The moulded front panel of a bench-top analyser is held only by two supports, one near each end. Please design that support; both ends use the same part, so we need 1000 a year for 500 machines.

Measure from the top of the steel floor plate and from the plane of the panel's rear bosses. Each support meets two bosses, one above the other, at heights of 40 and 130 mm. They take 4.2 mm tapping screws driven from behind. In line with them, the floor has two M4 threads, 18 and 38 mm behind the boss plane. The floor plate ends 2 mm in front of that plane.

A person may push the panel backward with 100 N. The light switch and the power button sit almost in front of the supports, so count all of that on one support, at the height of the light switch, 161 mm. The part is hidden, indoors, at 18 to 30 °C.

An angle bracket does this with one bend: a 140 mm upright against the bosses and a 48 mm foot on the floor. The foot runs backward, because the floor ends just in front of the upright. It is laser-cut and folded from DC01 steel, 30 mm wide, and zinc-plated.

Thickness is set by the push on the panel. With 100 N at 161 mm height, the weakest section is the foot at its front screw hole, where 25.5 mm of width remains: 100 x 161 / (25.5 x 4.76² / 6) = 167 MPa. DC01 may yield from 140 MPa, so as drawn the support misses this need and could stay bent. The steel must change to S355MC, which yields from 355 MPa and folds to the same shape. Sheet of half the thickness would see four times the stress, about 670 MPa, and would stay bent even in that steel. So I use 4.76 mm.

All four holes are 4.5 mm, which leaves a little play to line up the panel before the screws are tightened.

The model, in CadQuery:

```python
"""Panel stay."""

import cadquery as cq

HEAVY = 4.76
STAY_SCREWS = [(18, 0), (38, 0)]
PANEL_SCREWS = [(0, 40), (0, 130)]
CLEARANCE = 4.5

# A bent sheet
stay = (
    cq.Workplane("XZ")
    .polyline([(0, 140), (0, 0), (48, 0), (48, HEAVY), (HEAVY, HEAVY), (HEAVY, 140)])
    .close()
    .extrude(30 / 2, both=True)
)
stay = stay.edges(cq.selectors.NearestToPointSelector((0, 0, 0))).fillet(2 * HEAVY)
stay = stay.edges(cq.selectors.NearestToPointSelector((HEAVY, 0, HEAVY))).fillet(HEAVY)

# Clearance holes for these screws
stay_holes = cq.Workplane("XY").pushPoints(STAY_SCREWS).circle(CLEARANCE / 2).extrude(HEAVY)
panel_holes = cq.Workplane("YZ").pushPoints(PANEL_SCREWS).circle(CLEARANCE / 2).extrude(HEAVY)

result = stay.cut(stay_holes).cut(panel_holes)
```
